Where a laptop blower meets its heat sink, air would escape through the slit between the blower's top plate and the heat pipe. The slit has to be closed, and the joint must come apart by hand for cleaning.

Datum: fan axis. Plate and pipe are flush on top.
- Plate edge: x = 40.75 from y = 35.25 to -29, then R19.25 about (21.5, -29).
- Pipe's near edge: x = 41, then R19.5 about the same centre. From y = 19.2 to 27.2 the pipe narrows from 11 to 4.8 about x = 46.5, and runs on to y = 33.2. It is 2.7 high with half-round edges, so its flat top starts 1.35 inside each edge.
- The housing's back wall closes the end beyond y = 33.5. The front wall closes the slit from below up to x = 24; from there on it is cut down to pass under the pipe.
- A seat for a moulded key is sunk 0.45 into the plate, from x = 36.5 to 40.3 and from y = 32.25 to the back edge. The key's head, 2 across, is flush with the plate.
- Laptop shell 0.7 above.
- Air pressure is slight, but out of the laptop the seal helps to hold the two halves together.
- 300,000 a year.

A film seals a flush joint in 0.7 mm of height and still peels off by hand. It is polyester, 0.1 thick, self-adhesive and die-cut in one piece, so that the seal has no seam at the bend.

The straight part runs from x = 36.5 to 45.8. That puts 4.2 mm on the plate and 3.4 on the pipe's flat top, a fair grip on both sides. At the back, where the pipe narrows, the tape spans the wider opening, then ends flush with the housing at y = 35.25. Over the key's seat only 0.45 mm of plate is left beside the opening, for 1.3 mm of its length. The tape covers this strip even when laid a little off line, but it ends level with the seat's inner side, and the seat is open at the back edge. The strip alone keeps the air in there, so the tape must be pressed down firmly on it.

On the pipe's neck the flat starts at x = 45.45. A straight outer edge would land only 0.35 mm on it, and a tape laid 0.4 off line would let the air out. So the outer edge steps out to x = 47.5 from y = 19 to 33.2, which puts 2 mm on the neck.

Round the corner it follows the slit in two arcs. At least 2.1 mm stays on the plate and 2.2 on the pipe's flat top. It ends past x = 30, on the front part of the bend, with a slanted tail. The tail crosses the slit at x = 22.8, 1.2 mm beyond the point at x = 24 where the full-height wall takes over. A tail that crossed at x = 25.7 would leave 1.7 mm open before that wall.

The model, in CadQuery:

```python
"""Seal tape."""

import cadquery as cq

FILM_T = 0.1
SCROLL_Y = -6.5
SCROLL_R = 41.75
BACK_Y = SCROLL_Y + SCROLL_R
TAPE_X0, TAPE_X1, TAPE_KNEE_Y, TAPE_STEP, TAPE_RADII = 36.5, 45.8, -33, 1.6, (21, 13)
TAPE_NECK_X1, TAPE_NECK_Y = 47.5, (19, 33.2)  # the outer edge steps out over the pipe's neck
TAPE_END = [(29.5, -53), (23.6, -52), (22.2, -45.5)]  # the tail crosses the slit beyond x = 24, over the full-height wall

tape = (
    cq.Workplane("XY")
    .moveTo(TAPE_X0, TAPE_KNEE_Y)
    .lineTo(TAPE_X0, BACK_Y)
    .lineTo(TAPE_X1, BACK_Y)
    .lineTo(TAPE_X1, TAPE_NECK_Y[1])
    .lineTo(TAPE_NECK_X1, TAPE_NECK_Y[1])
    .lineTo(TAPE_NECK_X1, TAPE_NECK_Y[0])
    .lineTo(TAPE_X1, TAPE_NECK_Y[0])
    .lineTo(TAPE_X1, TAPE_KNEE_Y)
    .lineTo(TAPE_X1 - TAPE_STEP, TAPE_KNEE_Y)
    .radiusArc(TAPE_END[0], TAPE_RADII[0])
    .lineTo(*TAPE_END[1])
    .lineTo(*TAPE_END[2])
    .radiusArc((TAPE_X0, TAPE_KNEE_Y), -TAPE_RADII[1])
    .close()
    .extrude(FILM_T)
)

result = tape
```
